A boom's carriage slides along a rail on a machine's deck and parks at the rear end. People walk behind it. We want a guard there, so that nobody puts a hand between carriage and rail.

Datum is the deck at the rail's centreline, in the plane of its rear end. The rail is a box 340 mm wide and 200 mm high, with a 520 × 30 mm cap on top. The carriage wraps round the cap: it is 660 mm wide, not counting a cylinder's lug on the inner side, and its moving parts there lie between 155 and 275 mm above the deck. Parked, it stops 20 mm short of the rail's end. The machine's side is 350 mm from the centreline, and hoses pass over the carriage's top.

Allow for a 1 kN kick at an outer edge. Eight a year.

This takes a flat plate behind the rail's end, and two spacers that hold it 80 mm off: all S355, 10 mm thick, cut and welded to the rail.

It is 690 mm wide. That covers the 660 mm carriage with 15 mm to spare on each side and stays 5 mm inside the machine's flank. The cylinder's lug on the inner side is left uncovered. The plate stands from 100 to 270 mm above the deck. So it hides the moving parts from 155 mm upward, yet stays 5 mm below the carriage's top, where the hoses go over. The lower half of the rail's end stays uncovered.

The plate reaches 175 mm past the rail's side. A 1 kN kick out there gives 1,000 × 175 / (170 × 10² / 6) = 62 MPa, so it needs no ribs. The same kick sideways, 85 mm behind the rail's end, bends the two spacers: 1,000 × 85 / (2 × 120 × 10² / 6) = 21 MPa.

Right on the rail's end, a plate has only 20 mm to the parked carriage. That is 80 mm too little: a hand that grips the plate's edge needs 100 mm, and is crushed when the carriage comes home. With the spacers the gap is 20 + 80 = 100 mm, and the carriage keeps its whole travel. They are upright plates, 80 mm long and 120 mm high, flush with the rail's sides and welded to the ends of its walls and cap. The price is that the guard reaches 90 mm behind the rail's end, on the side where people walk. The plate's corners are rounded to 10 mm and all edges broken.

The part in OpenSCAD (millimetres):

```openscad
// Track end, drawn lying flat: x runs across the rail, y is up and z points to the rear. The origin is level with the plate's middle, 185 mm above the deck and 5 mm behind the rail's end.
// Two spacers, flush with the rail's sides, hold the plate off so that a hand on its edge has room.

$fn = 96;

EDGE_BREAK = 0.5;  // on cut edges that hands and hoses meet
SKIN = 10;
SLEDGE_WIDTH = 660;
TRACK_WIDTH = 340;
HAND_ROOM = 100;  // from the parked carriage to the plate
PARKED_GAP = 20;  // from the parked carriage to the rail's end
reach = HAND_ROOM - PARKED_GAP;
spacer_height = 120;
overlap = 1;  // of the spacers' cores with the guard

module centred(width, height, r = 0) {
    offset(r = r)
        square([width - 2 * r, height - 2 * r], center = true);
}

// A flat piece about z = 0, with its cut edges chamfered on both faces.
module broken_plate(thickness, width, height, r = 0) {
    hull() {
        linear_extrude(thickness - 2 * EDGE_BREAK, center = true)
            centred(width, height, r);
        linear_extrude(thickness, center = true)
            offset(delta = -EDGE_BREAK)
                centred(width, height, r);
    }
}

module guard() {
    broken_plate(SKIN, SLEDGE_WIDTH + 30, 170, 10);
}

module spacer() {
    rotate([0, 90, 0])
        broken_plate(SKIN, reach, spacer_height);
    // the core runs on into the guard
    translate([0, 0, reach / 2])
        cube([SKIN - 2 * EDGE_BREAK, spacer_height, 2 * overlap], center = true);
}

module track_end() {
    union() {
        translate([0, 0, reach])
            guard();
        for (s = [-1, 1])
            translate([s * (TRACK_WIDTH - SKIN) / 2, -15, (reach - SKIN) / 2])  // up to the cap's top
                spacer();
    }
}

track_end();
```
